A robotic mower of 12.7 kg runs at 0.5 m/s and must feel what it touches, from ahead or from the side. We need the moving rail round its nose. Distances are ahead of the rear axle (x), from the centreline (y) and above the ground (z), in mm.

- It hangs on four fixed bushes of 8 mm diameter at x = 358, y = ±60 and x = 230, y = ±143. Their 24 mm flanges leave a 3.8 mm slot below z = 109.3.
- It moves back 15 mm, against two 12 mm springs whose front ends sit at x = 392, y = ±34, z = 115.3. Together they push with 13 to 90 N.
- It carries a 10 x 5 mm magnet at x = 363, y = 0, close under the chassis floor at z = 122.
- The body, 184 mm to each side and reaching x = 451, starts at z = 110.
- Caster sockets, 30 mm across, reach down to z = 104 at x = 350, y = ±116.
- Cooling fins hang from the chassis down to z = 87.5, from x = 296.5 to 339.5 and within y = ±34.
- The rear tyres, 212 mm across, turn about the rear axle at z = 106, from 133 to 178 mm to each side.
- Outdoor use; 50,000 a year.

The rail must stay ahead of the body even when pushed fully back. Its nose therefore stands at about x = 467, and its sides at y = ±196. It spans z = 76 to 109, just under the body.

ASA keeps its colour and toughness in sunlight. One moulding, 3.5 mm thick and open below, includes the rail, a central tongue and two side arms. The openings between them clear the caster sockets, the fins and the rear tyres through the whole stroke. The tongue comes closest: fully back, it ends 1 mm ahead of the fins.

Four windows in the 3.5 mm top run on the bushes. They end in 45 degree vees, and between these the bumper can float 4 mm to either side. A sideways push thus slides the vee along the bush and moves the rail back, so one sensor serves the front and both sides. The front windows have 0.2 mm of play and set the stops; the rear ones have 0.6 mm, so the four don't fight.

Walls with short cheeks hold the spring ends, and a hollow post lifts the magnet to z = 120.5.

The part in build123d (millimetres):

```python
"""Bumper. The origin lies on the ground under the rear axle, and the nose points to -x."""

import math
from bisect import bisect
from functools import cache
from itertools import accumulate
from build123d import *

SIDES = (-1, 1)
WALL, SHELL = 3, 3.5  # of most mouldings; of body, cover and bumper
DRAFT = 1
PIN_DRAFT = 0.6
BOND = 0.1
ROOF_KNEE = -160
ROOF_SLOPE = 5.3
BUMPER_STATIONS = (-300, -250, -200, -150)
BUMPER_LOW, BUMPER_TOP, BUMPER_END = 76, 109, -117
BUMPER_ROWS = (
    (68, 0, -468, 159, 2.3, BUMPER_END + 1, 15, 4, 197, 197, 197, 197),
    (92, 0, -466, 158, 2.3, BUMPER_END, 15, 4, 195, 195, 195, 195),
    (103, 0, -462, 154, 2.3, BUMPER_END - 2, 15, 4, 191, 191, 191, 191),
    (108, 0, -455, 148, 2.3, BUMPER_END - 6, 15, 4, 185, 185, 185, 185),
    (BUMPER_TOP, 0, -448, 142, 2.3, BUMPER_END - 12, 15, 4, 178, 178, 178, 178),
)
HIGH_FLOOR = 122
BUMP_TRAVEL = 15
BUMP_FLOAT = 4
BUMP_MAGNET_X = -363
BUMP_SPRING_X = -392
BUMP_SPRING_Y = 34
BUMPER_FRONT_GUIDES = [(-358, s * 60) for s in SIDES]
BUMPER_REAR_GUIDES = [(-230, s * 143) for s in SIDES]
BUMPER_PLAY = (0.2, 0.6)  # round the front bushes, which stop it, and round the rear ones
BUSH_D = 8


def outline(*corners):
    """A closed sketch through corners (u, v), or (u, v, radius) where they are rounded."""
    anticlockwise = sum(a[0] * b[1] - a[1] * b[0] for a, b in zip(corners, corners[1:] + corners[:1])) > 0
    face = Face(Wire.make_polygon([corner[:2] for corner in corners[::1 if anticlockwise else -1]]))
    for u, v, *radius in corners:
        if radius:
            face = face.fillet_2d(radius[0], [face.vertices().sort_by_distance((u, v, 0))[0]])
    return face


def mirrored(*corners):
    """The outline whose half at v > 0 is given."""
    return outline(*corners, *[(u, -v, *radius) for u, v, *radius in corners[::-1]])


def prism(sketch, root, tip, draft=0):
    """The sketch extruded from the height root to the height tip, narrowing by the draft."""
    rise = Vector(0, 0, abs(tip - root))
    solid = Solid.extrude_taper(sketch, rise, draft) if draft else Solid.extrude(sketch, rise)
    return Pos(0, 0, root) * (solid if tip > root else solid.mirror(Plane.XY))


def bosses(spots, root, tip, diameter, draft=DRAFT, mode=Mode.ADD):
    """Round features that have this diameter at their tip and widen toward their root."""
    wide = diameter / 2 + abs(tip - root) * math.tan(math.radians(draft))
    plane = Plane((0, 0, root), x_dir=(1, 0, 0), z_dir=(0, 0, tip - root))
    shape = Solid.make_cone(wide, diameter / 2, abs(tip - root), plane) if draft else Solid.make_cylinder(wide, abs(tip - root), plane)
    add([Pos(spot[0], spot[1]) * shape for spot in spots], mode=mode)


def holes(spots, mouth, floor, diameter, draft=0):
    """Holes that have this diameter at their floor."""
    bosses(spots, mouth, floor, diameter, draft, Mode.SUBTRACT)


def deck_fall(x):
    return math.tan(math.radians(ROOF_SLOPE)) * (x - ROOF_KNEE)


def quadrant(length, width, fullness, count):
    """Evenly spaced points on a quarter of a superellipse, as shares of its length and width."""
    fine = [(abs(math.cos(t)) ** (2 / fullness), math.sin(t) ** (2 / fullness)) for t in (k * math.pi / 400 for k in range(201))]
    run = [0, *accumulate(math.hypot((b[0] - a[0]) * length, (b[1] - a[1]) * width) for a, b in zip(fine, fine[1:]))]
    spots = [(bisect(run, s := run[-1] * k / count) - 1, s) for k in range(count)]
    return [tuple(u + (v - u) * (s - run[i]) / (run[i + 1] - run[i]) for u, v in zip(fine[i], fine[i + 1])) for i, s in spots] + [(0, 1)]


def contour(row, stations, fall):
    """The points of one row, all round the mower."""
    level, share, front, nose, nose_fullness, rear, tail, tail_fullness, *widths = row

    def width(x):
        k = min(max(bisect(stations, x) - 1, 0), len(stations) - 2)
        t = min(max((x - stations[k]) / (stations[k + 1] - stations[k]), 0), 1)
        return widths[k] + (widths[k + 1] - widths[k]) * t * t * (3 - 2 * t)

    half = [(front + nose * (1 - a), b) for a, b in quadrant(nose, widths[0], nose_fullness, 9)]
    half += [(front + nose + (rear - tail - front - nose) * k / 14, 1) for k in range(1, 14)]
    half += [(rear - tail * (1 - a), b) for a, b in quadrant(tail, widths[-1], tail_fullness, 8)[::-1]]
    left = [Vector(x, -part * width(x), level - share * fall(x)) for x, part in half]
    return left + [Vector(p.X, -p.Y, p.Z) for p in left[-2:0:-1]]


@cache
def contours(rows, stations, fall, count):
    """Contours at even steps, on curves that pass through the rows and never overshoot them."""
    given = [contour(row, stations, fall) for row in rows]
    steps = [sum((q - p).length for p, q in zip(a, b)) / len(a) for a, b in zip(given, given[1:])]
    rates = [[(v - u) / h for u, v in zip(a, b)] for a, b, h in zip(rows, rows[1:], steps)]
    slopes = [rates[0], *([2 * p * q / (p + q) if p * q > 0 else 0 for p, q in zip(a, b)] for a, b in zip(rates, rates[1:])), rates[-1]]
    run, out = [0, *accumulate(steps)], []
    for s in (run[-1] * i / (count - 1) for i in range(count)):
        k = min(bisect(run, s) - 1, len(steps) - 1)
        t, h = (s - run[k]) / steps[k], steps[k]
        out.append(contour([(1 + 2 * t) * (1 - t) ** 2 * a + t * (1 - t) ** 2 * h * p + t * t * (3 - 2 * t) * b + t * t * (t - 1) * h * q
                            for a, b, p, q in zip(rows[k], rows[k + 1], slopes[k], slopes[k + 1])], stations, fall))
    return out


@cache
def skin(rows, stations, fall, count, depth=0):
    """The solid lofted through the rows, or the one that lies this deep under its surface."""
    loops = contours(rows, stations, fall, count)
    size, last = len(loops[0]), count - 1
    steps = [sum((loop[(i + 1) % size] - loop[i]).length for loop in loops) for i in range(size)]
    knots = [0, *(s / sum(steps) for s in accumulate(steps))]
    wires = []
    for k, loop in enumerate(loops):
        points = []
        for i, p in enumerate(loop):
            tangent = (loop[(i + 1) % size] - p).normalized() + (p - loop[i - 1]).normalized()
            out = tangent.cross(loops[min(k + 1, last)][i] - loops[max(k - 1, 0)][i]).normalized()
            if k == 0:
                out = Vector(out.X, out.Y, 0) / (out.X ** 2 + out.Y ** 2)
            points.append(p - (Vector(0, 0, 1) if k == last else out) * depth)
        wires.append(Wire([Edge.make_spline(points, periodic=True, parameters=knots)]))
    return Solid.make_loft(wires)


def bumper_skin(depth=0):
    return skin(BUMPER_ROWS, BUMPER_STATIONS, deck_fall, 25, depth)


def spring_seat(cheeks):
    """The plan of a wall for the end of a bumper spring, with two cheeks that point to +x."""
    return mirrored((-WALL, 9), (cheeks, 9), (cheeks, 6.4), (0, 6.4))


def bumper_outside():
    """A rail round the nose, with two seats for its springs and a post for its magnet."""
    with BuildPart() as outside:
        add(bumper_skin())
        add([Pos(BUMP_SPRING_X, s * BUMP_SPRING_Y) * prism(spring_seat(12), BUMPER_TOP, HIGH_FLOOR - 1.5, 0.5) for s in SIDES])
        bosses([(BUMP_MAGNET_X, 0)], BUMPER_TOP, HIGH_FLOOR - 1.5, 14)
        holes([(BUMP_MAGNET_X, 0)], HIGH_FLOOR, BUMPER_TOP, 8.5, PIN_DRAFT)
        holes([(BUMP_MAGNET_X, 0)], HIGH_FLOOR, HIGH_FLOOR - 6.5, 10 + BOND)
    return outside.part


def bumper_hollow():
    with BuildPart() as hollow:
        add(bumper_skin(SHELL))
        add(prism(Face.make_rect(1200, 600), 0, BUMPER_LOW))
    return hollow.part


def bumper_window(play):
    """A vee at each end centres the bush, and between them it floats. A push from the side cams the bumper back as a push from ahead does."""
    vee, end = -BUMPER_PLAY[0], BUMPER_PLAY[0] - BUMP_TRAVEL
    with BuildSketch() as window:
        add(outline((vee, 0), (vee - BUMP_FLOAT, BUMP_FLOAT), (end + BUMP_FLOAT, BUMP_FLOAT), (end, 0), (end + BUMP_FLOAT, -BUMP_FLOAT), (vee - BUMP_FLOAT, -BUMP_FLOAT)))
        offset(amount=BUSH_D / 2 + play)
    return window.sketch.face()


def bumper_openings():
    """They leave a tongue and two arms that slide under the chassis, and room for the rear tyres at full stroke."""
    arm_x, arm_y = BUMPER_REAR_GUIDES[1][0] - BUMP_TRAVEL / 2, BUMPER_REAR_GUIDES[1][1] - 14
    middle = mirrored((-355, 42, 4), (-347, 48, 4), (-347, 75, 6), (-400, 86, 12), (-382, 140, 30), (-330, 158, 60), (arm_x - 30, 158, 10), (arm_x - 19, arm_y, 8),
                      (arm_x + 19, arm_y, 8), (arm_x + 30, 158, 10), (-146, 158, 5), (-132, 181, 5), (-100, 181))
    with BuildPart() as openings:
        add(prism(middle, BUMPER_TOP + 1, BUMPER_LOW - 1, DRAFT))
        for guides, play in zip((BUMPER_FRONT_GUIDES, BUMPER_REAR_GUIDES), BUMPER_PLAY):
            add([Pos(*spot) * prism(bumper_window(play), BUMPER_TOP + 1, BUMPER_TOP - SHELL - 1) for spot in guides])
    return openings.part


with BuildPart() as bumper:
    add(bumper_outside())
    add(bumper_hollow(), mode=Mode.SUBTRACT)
    add(bumper_openings(), mode=Mode.SUBTRACT)

result = bumper.part
```
